In a robot's base, wires and air hoses rise through a reducer's hollow shaft that spins at up to 3,830 rpm, and this part must keep them from touching it. Heights are from the reducer's upper end face. The shaft's bore is 29 mm, from 1 to 52 mm below; under it come a pulley lip of 28.2 mm bore and screw heads that leave 28 mm clear, down to 58 mm below. Above the face, a plate that turns slowly with the arm has a recess 44 mm wide and 5 mm deep, then a 36 mm hole. The bundle needs at least 20 mm clear and twists ±170° in dry air; 1,500 sleeves are needed a year.

The sleeve belongs on the slow side, so it hangs from the turning plate. Its 4.8 mm flange is 0.06 mm over the 44 mm recess and presses in; the reducer's face then shuts it in, and no screw is needed. A 5 mm flange would fill the full depth of the recess with nothing to spare: turned 0.1 mm too thick, it would hold the plate off the reducer's face, where metal must bear on metal. So the flange's underside stands 0.2 mm clear of that face, and the flange is no thicker than the recess is deep even if flange and recess are each 0.1 mm out.

The tube is 26.6 mm outside. That leaves 0.7 mm to the screw heads, the tightest place, and 1.2 mm to the shaft. With a 24 mm bore the wall is 1.3 mm and the bundle has 4 mm more than it asks. The tube ends 62 mm below the face, 4 mm past the last screw head, so no wire can reach a spinning edge.

I turn it from acetal rod. Acetal is slippery against the twisting bundle and does no harm to the shaft if the two ever touch. The bore's ends are chamfered 0.4 mm.

The model, in FreeCAD:

```python
"""J1 cable sleeve. z points up, and the reducer's upper end face is at z = 190."""

import FreeCAD as App
import Part
from FreeCAD import Vector

TIGHT = 0.03
END_GAP = 0.2  # by which a face stands clear where another one must bear

start, end = 128, 195
flange_start = 190 + END_GAP  # its flange is shut in between reducer and turning plate, which bear on each other
outside = 26.6 / 2
flange = (44 + 2 * TIGHT) / 2
inside = 24 / 2
chamfer = 0.4

# The (radius, z) corners, with a lead-in on each edge that stands out
points = [
    (outside - chamfer, start),
    (outside, start + chamfer),
    (outside, flange_start),
    (flange - chamfer, flange_start),
    (flange, flange_start + chamfer),
    (flange, end - chamfer),
    (flange - chamfer, end),
    (inside + chamfer, end),
    (inside, end - chamfer),
    (inside, start + chamfer),
    (inside + chamfer, start),
]

profile = Part.Face(Part.makePolygon([Vector(r, 0, z) for r, z in points + points[:1]]))
result = profile.revolve(Vector(0, 0, 0), Vector(0, 0, 1), 360)
Part.show(result)
```
